- Scoop at the foot of a ball lift: it gathers 40 mm balls and leads them to a turning wheel with fingers.
- Datum: the wheel's axis, which runs front to rear. Depth is measured forward from the flat plate behind the wheel.
- The plate has holes for 2.9 mm screws 53 either side and 44 below the axis.
- The fingers carry balls round a 38 mm radius, rising on the right, between depths 0 and 41.
- It sits in a pocket 148 wide with its floor 66 below the axis and its front wall at depth 166. Balls roll in from both sides over edges 5 below the axis.
- In a jam a finger presses a ball with 24 N.
- Dust and grit come in with the balls.
- 3,000 a year.

A ball on its 38 mm track reaches out to 58 mm, so round the fingers the floor is an arc of nearly 59 mm about the axis: close enough that no ball drops under its finger. Further forward the floor climbs at 12 to 17°, and balls roll back to the wheel by themselves. The rim is 10 mm below the axis, a step down from the pocket's edges.

This double curve is simple to mould in ABS, with 2.5 mm walls. A thin flange, about 2.4 mm at its two screws, holds the rear edge to the plate and keeps out of the balls' way.

On the rising side a low ridge stands at depth 37.5, beside the track. A ball that is only half in place is either seated by it or pushed off before it can wedge. Eighteen 3 mm holes in the front floor let grit fall through. But they start at depth 68, and grit that misses them would gather on the lowest floor, in the balls' track under the fingers. So there are six more 3 mm holes there, at depths 10 and 26, in the middle and 10 mm either side.

CAD program (build123d, mm):

```python
"""Collector. The origin is on the wheel's axis, 6 in front of the plate; x runs to the right, y to the rear and z up, so depth is 6 - y."""

import functools
import math
from build123d import *

WALL = 2.5
DRAFT = 0.6
CLEAR = {2.2: 2.5, 2.5: 2.8, 2.9: 3.3, 3: 3.3, 3.5: 3.9, 4: 4.4}
PLATE_Y = 6
COLLECTOR_SCREWS = [(-53, -44), (53, -44)]
SCOOP = [(6, 58, -59), (-20, 58, -59), (-46, 58.5, -58), (-80, 61, -51), (-115, 65.5, -41), (-150, 70, -30)]  # y, half width, floor
SCOOP_RIM = -10
RIDGE_Y, RIDGE_AT, RIDGE_R = -31.5, (-9, -4), 58.5  # a ridge rises beside the track, and seats or sheds each ball before it can wedge
DRAINS = [(x, y) for y, row in ((-4, (-10, 0, 10)), (-20, (-10, 0, 10)), (-62, (-20, 0, 20)), (-82, (-30, -10, 10, 30)), (-102, (-40, -20, 0, 20, 40)), (-122, (-50, -30, -10, 10, 30, 50))) for x in row]  # the first two rows drain the balls' track


def spot(axis, u, v, w):
    return Vector(*{"x": (w, u, v), "y": (u, w, v), "z": (u, v, w)}[axis])


def rect(u0, u1, v0, v1, r=0):
    return [(u0, v0, r), (u1, v0, r), (u1, v1, r), (u0, v1, r)]


def both(half):
    """A symmetric outline from its right half."""
    return [*half, *((-u, *rest) for u, *rest in reversed(half) if u)]


def polar(r, angle, centre=(0, 0)):
    return centre[0] + r * math.cos(math.radians(angle)), centre[1] + r * math.sin(math.radians(angle))


def outline(corners, axis, at, grow=0):
    """The closed wire through the corners, offset outward by grow."""
    points = [Vector(c[0], c[1]) for c in corners]
    hand = math.copysign(1, sum(a.cross(b).Z for a, b in zip(points, points[1:] + points[:1])))
    arcs = []
    for k, corner in enumerate(corners):
        come, go = (points[k] - points[k - 1]).normalized(), (points[(k + 1) % len(points)] - points[k]).normalized()
        mitre = Vector(come.Y + go.Y, -come.X - go.X) * (hand / (1 + come.dot(go)))
        tip, radius = points[k] + mitre * grow, corner[2] if len(corner) > 2 else 0
        if radius:
            radius = max(radius + grow * math.copysign(1, hand * come.cross(go).Z), 0.3)
            half = math.acos(come.dot(go)) / 2
            run = radius * math.tan(half)
            arcs.append([tip - come * run, tip + (go - come).normalized() * radius * (1 / math.cos(half) - 1), tip + go * run])
        else:
            arcs.append([tip])
    arcs = [[spot(axis, p.X, p.Y, at) for p in arc] for arc in arcs]
    edges = []
    for arc, following in zip(arcs, arcs[1:] + arcs[:1]):
        edges += [Edge.make_three_point_arc(*arc)] if len(arc) == 3 else []
        edges.append(Edge.make_line(arc[-1], following[0]))
    return Wire(edges)


def prism(corners, axis, a, b, draft=0, grow=0):
    """The outline extruded from a to b; it narrows toward b by the draft."""
    if not draft:
        return Solid.extrude(Face(outline(corners, axis, a, grow)), spot(axis, 0, 0, b - a))
    return Solid.make_loft([outline(corners, axis, a, grow), outline(corners, axis, b, grow - abs(b - a) * math.tan(math.radians(draft)))], ruled=True)


def peg(d, axis, centre, a, b, draft=0):
    """A round feature of diameter d at a; it narrows toward b by the draft."""
    plane, length = Plane(spot(axis, *centre, a), z_dir=spot(axis, 0, 0, b - a)), abs(b - a)
    return Solid.make_cone(d / 2, d / 2 - length * math.tan(math.radians(draft)), length, plane) if draft else Solid.make_cylinder(d / 2, length, plane)


def join(*features):
    add(list(features))


def cut(*features):
    add(list(features), mode=Mode.SUBTRACT)


def whole(shape):
    """The result of a boolean operation as one shape."""
    solids = [s for item in (shape if isinstance(shape, list) else [shape]) for s in item.solids()]
    return solids[0] if len(solids) == 1 else Compound(solids)


def common(first, *others):
    for other in others:
        first = whole(first & other)
    return first


def less(first, *others):
    return whole(first.cut(*others))


@functools.cache
def scoop_form(grow=0):
    """The room inside the collector, lofted through arcs."""
    wires = []
    for y, half, floor in SCOOP:
        depth = SCOOP_RIM - floor
        radius = (half**2 + depth**2) / (2 * depth)
        angle = math.degrees(math.acos((radius - depth - 4) / (radius + grow)))
        arc = [spot("y", *polar(radius + grow, t - 90, (0, floor + radius)), y) for t in (-angle, 0, angle)]
        wires.append(Wire([Edge.make_three_point_arc(*arc), Edge.make_line(arc[2], arc[0])]))
    return Solid.make_loft(wires)


plan = prism([(80, PLATE_Y), (-80, PLATE_Y), (-80, -132, 6), (0, -154, 200), (80, -132, 6)], "z", SCOOP_RIM, -70)
flange = common(prism(both([(26, -62.5, 10), (59, -52, 5), (60, SCOOP_RIM - 1)]), "y", 0, PLATE_Y), prism([(PLATE_Y, -70), (PLATE_Y - 2, -70), (PLATE_Y - 3, 0), (PLATE_Y, 0)], "x", -70, 70))
ridge = less(prism(rect(0, 70, RIDGE_Y - 1.1, RIDGE_Y + 1.1), "z", -62, SCOOP_RIM, DRAFT), peg(2 * RIDGE_R, "y", RIDGE_AT, -60, 0))
with BuildPart() as scoop:
    join(common(scoop_form(WALL), plan), flange)
    cut(less(scoop_form(), ridge))
    cut(*(peg(3, "z", at, -70, 0) for at in DRAINS), *(peg(CLEAR[2.9], "y", at, 0, 10) for at in COLLECTOR_SCREWS))

result = scoop.part
```
